Five of these fixed contacts stand on a 13.5 mm radius, 34 degrees apart, in a 2.4 mm thick plastic plate inside a hand mixer's speed switch. On one side a sprung wiper, with shoes 1.2 mm wide between wings turned up at 30 degrees, slides on and off them with about 1 N, and springs 0.6 mm past their tops when free; it must part from them in air, without rubbing on the plate, and at least 4 mm must stay open between neighbours. On the other side each takes one or two stranded leads, soldered by hand. The current is 1.3 A at 230 V, and 1.5 million are needed a year.

At 1.5 million a year the contact should get its head from a heading machine in one blow, so it is a small rivet of C260 brass, silver plated against burning. The blow can't form the knurl and the grooves in the shank; they are rolled in afterwards, before plating. The head holds about 2.3 wire diameters of metal, within what one blow can gather.

The head is 3.2 mm wide. Neighbours are 7.9 mm apart between centres, so 4.7 mm stays open. It stands 1.6 mm proud of the plate, of which 0.6 mm is dome. The wiper's wings ride up on the dome, and it leaves the dome in air, 1.0 mm off the plate.

The 1.8 mm shank is 6.8 mm long. It passes through the plate, where a knurl grips the plastic moulded round it, and leaves 4.4 mm behind. Two grooves there, 0.85 mm wide and 1.45 mm across, hold the wrapped strands in place while they are soldered, one groove for each lead.

The model, in OpenSCAD:

```openscad
// Contact.

$fn = 96;

CONTACT_HEAD = 3.2;
CONTACT_T = 1.6;
CONTACT_DOME = 0.6;
CONTACT_D = 1.8;
CONTACT_L = 6.8;
// grooves in which the leads are wrapped before they are soldered
WRAP_D = 1.45;
WRAP_W = 0.85;
WRAPS = [4, 5.6];

DOME_R = (pow(CONTACT_HEAD / 2, 2) + pow(CONTACT_DOME, 2)) / (2 * CONTACT_DOME);
DOME_END = asin(CONTACT_HEAD / 2 / DOME_R); // angle from the axis to the end of the arc
DOME_STEPS = 24;

// knurled in the plastic plate (the knurl isn't drawn); its domed head stands proud, so that the wiper parts from it in air and never rubs on plastic
module contact_profile() {
    polygon(concat(
        [for (i = [0 : DOME_STEPS])
            let (a = DOME_END * i / DOME_STEPS)
            [DOME_R * sin(a), -CONTACT_T + DOME_R * (1 - cos(a))]],
        [
            [CONTACT_HEAD / 2, 0],
            [CONTACT_D / 2, 0],
            [CONTACT_D / 2, CONTACT_L],
            [0, CONTACT_L]
        ]
    ));
}

module grooves_profile() {
    for (z = WRAPS)
        translate([WRAP_D / 2, z - WRAP_W / 2])
            square([1, WRAP_W]);
}

rotate_extrude()
    difference() {
        contact_profile();
        grooves_profile();
    }
```
